The coarse focus knob of a laboratory microscope also houses the fine-focus gears, which sit on a round plate that turns with it. Measure from the plate's gear-side face, outward positive.

- Plate: external thread M54 x 1, from 0 to −15.5 mm.
- Gears: reach out to 9.6 mm and sweep a radius of 25.8 mm. They must be enclosed.
- Fine-focus shaft: 3 mm, leaves through the centre and turns independently.
- Fine knob: its 46 mm rim turns at 16.2 mm.
- Brake ring: a fixed face at −16.5 mm.
- Turning it takes about 430 N mm by hand, an estimate to be tested.
- Indoor use, bare or gloved fingers, 5 to 40 °C.
- 400 a year.

The knob is a cup that screws over the gear plate, so one part is both grip and gear cover. It is moulded in ABS with its M54 x 1 thread formed in the tool, and a little two-part epoxy on the thread keeps it on the plate. The usual anaerobic thread lock can crack ABS.

The gears set the diameter. They sweep 25.8 mm, and the cavity, 53 mm wide at its mouth, still clears them by about 0.5 mm where it narrows with draft. With 3.5 mm of wall round the M54 thread, the rim comes to 61 mm. At that size 430 N mm needs only 430 / 30.5 = 14 N at the fingers. Twenty flutes, 0.75 mm deep, give them hold.

The knob is 31 mm long. The end wall is 2.5 mm thick, stands 3.4 mm clear of the gears and stays 0.7 mm from the fine knob. The rim stops 1 mm short of the brake ring. A 4 mm hole lets the fine shaft turn without touching.

The outside widens by 1.5 degrees towards the open rim, so that it leaves the mould.

The part in OpenSCAD (millimetres):

```openscad
// Coarse knob. z = 0 is the outer face of its closed end, 15.5 mm outward of the
// plate's gear-side face; z runs inward, so that face lies at z = seat_z.

$fn = 96;
eps = 0.01;

d = 61;
height = 31;
flutes = 20;
flute_d = 3;
wall = 2.5;
edge = 0.3;
draft = 1.5;

seat_z = 15.5;
seat_d = 54;
pocket_d = 53;
pocket_taper = 1;
hole_d = 4;

r = d / 2 - height * tan(draft);

// The cup's fluted outside, still solid, with its closed end on z = 0.
module knob() {
    difference() {
        rotate_extrude($fn = 240)
            polygon([
                [0, 0],
                [r - 0.8, 0],
                [r, 0.8],
                [d / 2 - edge * sin(draft), height - edge * cos(draft)],
                [d / 2 - edge, height],
                [0, height]
            ]);
        for (k = [0 : flutes - 1])
            rotate([0, 0, 360 * (k + 0.5) / flutes])
                translate([r + 0.25 * flute_d, 0, -1])
                    rotate([0, draft, 0])
                        cylinder(d = flute_d, h = height + 2);
    }
}

module cavity() {
    rotate_extrude($fn = 240)
        polygon([
            [0, -eps],
            [hole_d / 2, -eps],
            [hole_d / 2, wall],
            [pocket_d / 2 - (seat_z - wall) * tan(pocket_taper), wall],
            [pocket_d / 2, seat_z],
            [seat_d / 2, seat_z],
            [seat_d / 2, height + eps],
            [0, height + eps]
        ]);
}

difference() {
    knob();
    cavity();
}
```
